Two tapered roller bearings carry a rope sheave on a fixed pin. This part sits between their inner rings and sets how freely they run.

- Pin: 74.97 mm.
- Inner rings: 86 mm outside where they face each other. With no play in the bearings they would stand 5.0 mm apart; 0.1 mm of end play is wanted, and each pair of bearings differs a little.
- Clamped endwise with 25 kN; doesn't turn.
- Grease comes out of the pin through one 8 mm hole at the middle of this gap. It must reach the bearings whichever way round the part is fitted.
- 1,000 a year.

End play comes straight from this ring's length: 5.1 mm against the 5.0 mm gap gives 0.1 mm. Because bearings vary, the ring is parted from C45 hollow bar with stock on its ends and ground to suit each pair.

The bore is 75.5 mm, an easy slip over the pin. The outside is 83 mm, inside the 86 mm of the inner rings.

A groove in the bore, 78 mm in diameter and 2.5 mm wide, takes grease from the pin's hole right round the ring. Two opposite 2.5 mm holes let it out to the bearings, so the ring needs no set position.

The groove leaves the weakest section, about 620 mm². The clamp loads it to 25,000 / 620 = 40 N/mm², which plain C45 carries without hardening.

The part in FreeCAD (millimetres):

```python
"""Cone spacer."""

import FreeCAD as App
import Part
from FreeCAD import Vector

LAND_Z = 2.5
END_PLAY = 0.1
SPACER_D, SPACER_BORE, SPACER_GROOVE_D, SPACER_GROOVE_W, SPACER_HOLE_D = 83, 75.5, 78, 2.5, 2.5
SPACER_Z = LAND_Z + END_PLAY / 2

# longer than the 5.0 gap between the inner rings by the end play; each is ground to suit its bearings, with their outer rings pressed into the sheave
spacer = Part.makeCylinder(SPACER_D / 2, 2 * SPACER_Z, Vector(0, 0, -SPACER_Z)).cut(
    Part.makeCylinder(SPACER_BORE / 2, 2 * SPACER_Z, Vector(0, 0, -SPACER_Z))
)
groove = Part.makeCylinder(SPACER_GROOVE_D / 2, SPACER_GROOVE_W, Vector(0, 0, -SPACER_GROOVE_W / 2))
cross_hole = Part.makeCylinder(
    SPACER_HOLE_D / 2, 2 * SPACER_D, Vector(0, SPACER_D, 0), Vector(0, -1, 0)
)

result = spacer.cut(groove).cut(cross_hole).removeSplitter()
Part.show(result)
```
